A pair of mitre gears turns a helicopter's tail drive through 90 degrees at 6,420 rpm, and their grease must stay round them. Measure from the point where the shaft axes cross. The cross shaft runs in bearings whose flat housings face each other 18 mm to either side. The other shaft comes out of a 25 mm painted tube that ends 20.5 mm away. Each gear is 21.4 mm across and reaches from 6.7 to 18 mm, with a 14 mm hub. The cross shaft's gear has to go in after this part is made, and its M3 set screw, 14.5 mm out, is tightened last. Bearings carry all the shaft loads. Build 120 a year, for outdoor use.

With no shaft load to carry, this is only a grease box, so walls of 1 to 1.5 mm will do. It is a tee with inturned ends and crossing bores, which would need cores in a mould. Printed in nylon powder it needs no tool for 120 a year.

The main barrel is 35.6 mm long. The space between the housings is 36, which leaves 0.2 at each end for the sealant in which it is bedded. A barrel of 36 would leave the sealant no room, and a print 0.3 mm too long would jam or push the housings apart; from 35.6 such a print comes out at 35.9 and still goes in. Its bore of 26.4 leaves 2.5 mm round the gear. The 14.6 mm end holes pass the hubs with 0.3 mm to spare all round. The branch is bored 25.4 and reaches 26 mm, so it overlaps the tube by 5.5. The gap round the tube, up to 0.2 mm, would let grease creep out and rain in, so it must be filled with the same sealant. It is also the way in for the cross gear: lying sideways this measures 21.4 by 11.3, a diagonal of 24.2. A 4.4 mm hole over the set screw takes the key, then the grease, then a plug.

CAD program (build123d, mm):

```python
"""Gear case. Holds the grease of a pair of mitre gears. It stands between their bearings along z, and its branch on -y takes the boom's end"""

from build123d import *

X, Y, Z = Vector(1, 0, 0), Vector(0, 1, 0), Vector(0, 0, 1)
UP, DOWN = (Align.CENTER, Align.CENTER, Align.MIN), (Align.CENTER, Align.CENTER, Align.MAX)
MITRE_BACK = 18
MITRE_SCREW = 14.5
GEAR_CASE, CASE_BRANCH, CASE_END, CASE_PLUG = (26.4, 1.5), (25.4, 26), (14.6, 1), 4.4  # bore and wall; bore and reach; hole and wall
CASE_SEAL = 0.2  # room for sealant between each end and its bearing's housing


def at(origin, z=Z, x=None):
    return Plane(origin, x_dir=x, z_dir=z).location


def holes(d, depth, points, out=Z):
    """Holes that enter at the points, on a face that looks along out."""
    with Locations(*[at(p, out) for p in points]):
        Cylinder(d / 2, depth, align=DOWN, mode=Mode.SUBTRACT)


(bore, wall), (branch, reach) = GEAR_CASE, CASE_BRANCH
with BuildPart() as part:
    for grow, end, mode in ((wall, CASE_SEAL, Mode.ADD), (0, CASE_SEAL + CASE_END[1], Mode.SUBTRACT)):
        Cylinder(bore / 2 + grow, 2 * (MITRE_BACK - end), rotation=(0, 0, 90), mode=mode)
        with Locations(at((0, 0, 0), -Y, Z)):
            Cylinder(branch / 2 + grow, reach, align=UP, mode=mode)
    holes(CASE_END[0], 2 * MITRE_BACK, [(0, 0, MITRE_BACK)])
    holes(CASE_PLUG, bore / 2, [(bore / 2 + wall, 0, MITRE_SCREW)], X)  # for the gear's set screw and the grease

result = part.part
```
